Two identical covers, the second turned half round, close the upper part of a mobile robot's base. Technicians take them off to reach battery and switchgear. Coordinates are from the base's middle, z from the floor.

- Above: a top plate, 842 x 582 mm with 60 mm corners, underside at z 288. The cover is to stand flush with it.
- Below: safety scanners look out up to z 187.
- Side threads, M5 at z 212 and 264: x 242 on the near side belongs to this cover. The pairs at x -242 near and x 242 far are shared with the second cover. The faces behind lie at y ±289.5.
- Front end: M5 at y ±64, z 253, on a face at x 419.5. Between them a panel face of 71 x 29 mm looks out.
- An emergency stop head for a 22 mm panel hole, on the near front corner at z 238, 30° round from the side.

Expect knocks from trolleys. 400 a year.

One sheet that wraps the near side, the front end and a short piece of the far side has both corners rolled in, so no joint falls on a corner where knocks land. It slides off lengthwise. I use 1.5 mm DC01, laser cut flat with all its holes, then rolled to 60 mm outside radius and powder coated.

The band runs from z 187 to 287.5, which leaves the scanners' view open and half a millimetre under the top plate.

The ends stop 0.5 mm short of the shared screws. Each end has open notches there, 5.5 mm high, so one row of button heads clamps both covers over a 1 mm seam. Loosened screws can stay in.

The other screw holes are 7 mm for M5, which takes up the scatter of a rolled part. The panel's window is 74 x 32 mm, 1.5 mm clear all round, and the stop head gets 22.5 mm. That last hole lies in the bend, where a round 22.5 mm cut would close to 22.1 mm at the inner face, too tight for a 22 mm head once coated. So in the flat it is cut 23 mm along the sheet and 22.5 mm high.

The model, in FreeCAD:

```python
"""Upper cover. From the seam on the near side, round the front end, to the seam on the far side."""

import math

import FreeCAD as App
import Part
from FreeCAD import Vector

BASE_L, BASE_W, BASE_H, BASE_R = 842, 582, 300, 60
COVER_T = 1.5
SLOT_Z1 = 187
TOP_T = 12
TOP_Z = BASE_H - TOP_T
COVER_HOLE = 7
COVER_GAP = 1
SEAM_X, UPPER_SCREW_Z, SEAM_SLOT = 242, (212, 264), 8     # the upper covers meet once on each side, under two screw heads
BASE_STOP_Z, BASE_STOP_ANGLE = 238, 30                    # stop button, on the corner's arc
END_SCREW_Y, END_DROP = 64, 35                            # screws in the front end: y to each side, and how far they and the panel lie below the top plate
END_PORT = (72, 30)
STOP_HOLE = 22.5
CLEAR = {2: 2.4, 3: 3.4, 4: 4.5, 5: 5.5, 6: 6.6, 8: 9, 10: 11}  # clearance holes, ISO 273 medium

ARC_X, ARC_Y = BASE_L / 2 - BASE_R, BASE_W / 2 - BASE_R


def bent_line(near_x, far_x, r, z):
    """The edges from the near seam round both corners to the far seam, with bends of radius r."""
    d = r * math.sqrt(0.5)
    x, y = ARC_X + r, ARC_Y + r
    return [
        Part.LineSegment(Vector(near_x, -y, z), Vector(ARC_X, -y, z)).toShape(),
        Part.Arc(Vector(ARC_X, -y, z), Vector(ARC_X + d, -ARC_Y - d, z), Vector(x, -ARC_Y, z)).toShape(),
        Part.LineSegment(Vector(x, -ARC_Y, z), Vector(x, ARC_Y, z)).toShape(),
        Part.Arc(Vector(x, ARC_Y, z), Vector(ARC_X + d, ARC_Y + d, z), Vector(ARC_X, y, z)).toShape(),
        Part.LineSegment(Vector(ARC_X, y, z), Vector(far_x, y, z)).toShape(),
    ]


def slot(x, z, length, width, depth):
    """A slot along x, centred at (x, z), that runs from the middle plane to y = depth."""
    r = width / 2
    u = length / 2 - r
    edges = [
        Part.LineSegment(Vector(x - u, 0, z - r), Vector(x + u, 0, z - r)).toShape(),
        Part.Arc(Vector(x + u, 0, z - r), Vector(x + u + r, 0, z), Vector(x + u, 0, z + r)).toShape(),
        Part.LineSegment(Vector(x + u, 0, z + r), Vector(x - u, 0, z + r)).toShape(),
        Part.Arc(Vector(x - u, 0, z + r), Vector(x - u - r, 0, z), Vector(x - u, 0, z - r)).toShape(),
    ]
    return Part.Face(Part.Wire(edges)).extrude(Vector(0, depth, 0))


UPPER_PORT_Z = TOP_Z - END_DROP

y, tip = BASE_W / 2, COVER_GAP / 2
near_x, far_x = tip - SEAM_X, tip + SEAM_X
outside = bent_line(near_x, far_x, BASE_R, SLOT_Z1)
inside = bent_line(near_x, far_x, BASE_R - COVER_T, SLOT_Z1)
near_end, far_end = [
    Part.LineSegment(Vector(x, side * y, SLOT_Z1), Vector(x, side * (y - COVER_T), SLOT_Z1)).toShape()
    for x, side in ((near_x, -1), (far_x, 1))
]
section = Part.Face(Part.Wire([*outside, far_end, *inside[::-1], near_end]))
cover = section.extrude(Vector(0, 0, TOP_Z - 0.5 - SLOT_Z1))

# screws in the near side
cuts = [Part.makeCylinder(COVER_HOLE / 2, BASE_W, Vector(SEAM_X, 0, z), Vector(0, -1, 0)) for z in UPPER_SCREW_Z]

# screws and panel in the front end
for way in (-1, 1):
    cuts.append(Part.makeCylinder(COVER_HOLE / 2, BASE_L, Vector(0, way * END_SCREW_Y, UPPER_PORT_Z), Vector(1, 0, 0)))
port_w, port_h = END_PORT[0] + 2, END_PORT[1] + 2
cuts.append(Part.makeBox(BASE_L, port_w, port_h, Vector(0, -port_w / 2, UPPER_PORT_Z - port_h / 2)))

# stop button
angle = math.radians(BASE_STOP_ANGLE)
outward = Vector(math.sin(angle), -math.cos(angle), 0)
BASE_STOP = Vector(ARC_X, -ARC_Y, BASE_STOP_Z) + outward * BASE_R
cuts.append(Part.makeCylinder(STOP_HOLE / 2, 7, BASE_STOP - outward * 6, outward))

# notches at the seams
for way in (-1, 1):
    for z in UPPER_SCREW_Z:
        cuts.append(slot(-way * SEAM_X, z, SEAM_SLOT, CLEAR[5], -way * BASE_W))

for tool in cuts:
    cover = cover.cut(tool)

result = cover
Part.show(result)
```
